- Encloses the two coils behind an air valve and leads their spent air down into the valve's base.
- Distances run rearward from the valve casing's shoulder, heights from the base's deck.
- Casing: 24.5 mm wide, top at 37. Its boss is 20.6 wide, 2.75 to 35.05 high and 8 long. A barb on each side, 16 to 22 high, stands 0.7 proud at 2.5 and slopes away to 6.
- Coils and lamp board: 20 wide, 3.5 to 34.5 high, back to 28.2, solder pins to 29.5.
- Two vent spigots, 2.9 across, at heights 10 and 28, end at 30.4. Each has a 2.8 x 1 seal ring at 29.2.
- Plug on the lamp board's tongue, already in place: 10.2 wide, from 22.1 to 28.2 with the tongue, hanging below the deck.
- Base: 2.5 mm vent hole at 32.5, under foam to be squeezed to 0.8.
- Two lens stems, 2.6 across, 5.5 either side of the middle, at 31.
- Valves stand 25 apart. Dust, splashes, 5 to 50 °C. 70,000 a year.

Spent air may carry damp, so it must not reach the coils or the lamp board. I mould the cover with its own flue. Two sockets, 4.5 mm wide, close on the spigots' seal rings and squeeze them from 1 mm to 0.8. They open into a post on the rear wall, whose bore widens from 2.2 at the top to 2.7 at the sole, over the base's vent hole.

The cover slides on from behind while the plug already hangs below it. The sole therefore has an 11 mm slot that is open at the front.

At 70,000 a year moulding pays, and PC-ABS is tough enough for snaps. The 1.75 mm side walls start 0.2 from the boss, so they spring out 0.5 to pass the barbs. The barbs then catch in windows of 4 x 6.8, and no screw is needed.

The width is 24.5, which leaves 0.5 between neighbours. The sole is flat and 0.8 above the deck, to press the foam evenly. Two 2.7 mm holes take the lenses.

CAD program (CadQuery, mm):

```python
"""Pilot cover. y runs rearward from the casing's shoulder; z = 0 lies 15 above the base's deck."""

import cadquery as cq

SQUEEZED = 0.8
DECK = 57
PE_Y = 160
PE_D = 2.5
VALVE_Y, VALVE_Z, VALVE_W, VALVE_TOP, BODY_L = 75, 72, 24.5, 22, 75
CASING_SOLE = DECK + SQUEEZED - VALVE_Z
REAR_L = 15
BOSS_L = 8
COVER_L = 36
COVER_WALL = 1.75
LENS_X = 5.5
LENS_Y = 31
LENS_STEM = 2.6
PILOT_MID = 4
PILOT_OFF = 9
PILOT_Z = (PILOT_MID - PILOT_OFF, PILOT_MID + PILOT_OFF)        # the lower coil, the upper coil
IRON_T = 1.5
COIL_L = 12
FLANGE_T = 1
YOKE_Z = IRON_T + COIL_L + 2 * FLANGE_T
LAMP_Z = YOKE_Z + 3.7
VENT_D = 1.5
CORE_SPIGOT = 2.9
VENT_SOCKET = (7, 4.5, 1.6)
LAMP_T = 1


def drafted_block(width, low, high, length, r):
    """A rounded rectangle drawn out along +Y from the open end, narrowing by the draft angle."""
    outline = cq.Sketch().rect(high - low, width).vertices().fillet(r)
    return cq.Workplane("ZX", origin=(0, 0, (low + high) / 2)).placeSketch(outline).extrude(length, taper=0.5)


BARB_AT = [(REAR_L + 2.5, PILOT_MID - 3), (REAR_L + 6, PILOT_MID + 3)]
COVER_Y = VALVE_Y + BODY_L / 2 + REAR_L
FLUE_Y, FLUE_W, SOCKET_Y = PE_Y - COVER_Y, 5.2, BOSS_L + LAMP_Z + LAMP_T + 0.1      # the flue takes both pilots' exhaust down to the base


def cover_slot():
    front, rear = -2, FLUE_Y - FLUE_W / 2 - 0.2
    slot = (
        cq.Workplane("XY", origin=(0, (front + rear) / 2, CASING_SOLE))
        .rect(11, rear - front)
        .extrude(3)
        .edges("|Z")
        .fillet(1)
    )
    flue = (
        cq.Workplane("XY", origin=(0, FLUE_Y, CASING_SOLE))
        .circle((PE_D + 0.2) / 2)
        .extrude(PILOT_Z[1] + 1 - CASING_SOLE, taper=0.5)
    )
    return slot, flue


def lens_holes():
    return (
        cq.Workplane("XY", origin=(0, 0, VALVE_TOP))
        .pushPoints([(-LENS_X, LENS_Y), (LENS_X, LENS_Y)])
        .circle((LENS_STEM + 0.1) / 2)
        .extrude(-3)
    )


def snap_windows():
    (a, low), (b, high) = BARB_AT
    y0, y1 = a - REAR_L - 0.1, b - REAR_L + 0.4
    z0, z1 = low - 0.4, high + 0.4
    return (
        cq.Workplane("YZ")
        .center((y0 + y1) / 2, (z0 + z1) / 2)
        .rect(y1 - y0, z1 - z0)
        .extrude(half, both=True)
    )


half = VALVE_W / 2
envelope = (
    cq.Workplane("XY", origin=(0, 0, CASING_SOLE))
    .box(VALVE_W, COVER_L, VALVE_TOP - CASING_SOLE, centered=(True, False, False))
    .edges(">Y and >Z")
    .fillet(2.5)
)
cover = drafted_block(VALVE_W, CASING_SOLE - 5, VALVE_TOP, COVER_L, 0.8).intersect(envelope)
cover = cover.cut(
    drafted_block(VALVE_W - 2 * COVER_WALL, CASING_SOLE + COVER_WALL, VALVE_TOP - COVER_WALL, COVER_L - COVER_WALL, 0.5)
)

back, (outer, room, deep) = COVER_L - COVER_WALL, VENT_SOCKET
flue_low, flue_high = CASING_SOLE + 1, PILOT_Z[1]
cover = cover.union(
    cq.Workplane("XZ", origin=(0, back, (flue_low + flue_high) / 2))
    .rect(FLUE_W, flue_high - flue_low)
    .extrude(back - FLUE_Y + FLUE_W / 2, taper=0.5)
)

for z in PILOT_Z:
    boss = cq.Workplane("XZ", origin=(0, back, z)).circle(outer / 2).extrude(back - SOCKET_Y, taper=0.5)
    socket = (
        cq.Workplane("XY", origin=(0, SOCKET_Y, z))
        .polyline([
            (0, 0),
            ((room + 0.6) / 2, 0),
            (room / 2, 0.4),
            (room / 2, deep),
            ((CORE_SPIGOT + 0.3) / 2, deep),
            ((CORE_SPIGOT + 0.3) / 2, deep + 0.8),
            (VENT_D / 2, deep + 0.8),
            (VENT_D / 2, FLUE_Y - SOCKET_Y),
            (0, FLUE_Y - SOCKET_Y),
        ])
        .close()
        .revolve(360, (0, 0, 0), (0, 1, 0))
    )
    cover = cover.union(boss).cut(socket)

slot, flue = cover_slot()
cover = cover.cut(slot).cut(flue).cut(lens_holes()).cut(snap_windows())

result = cover
```
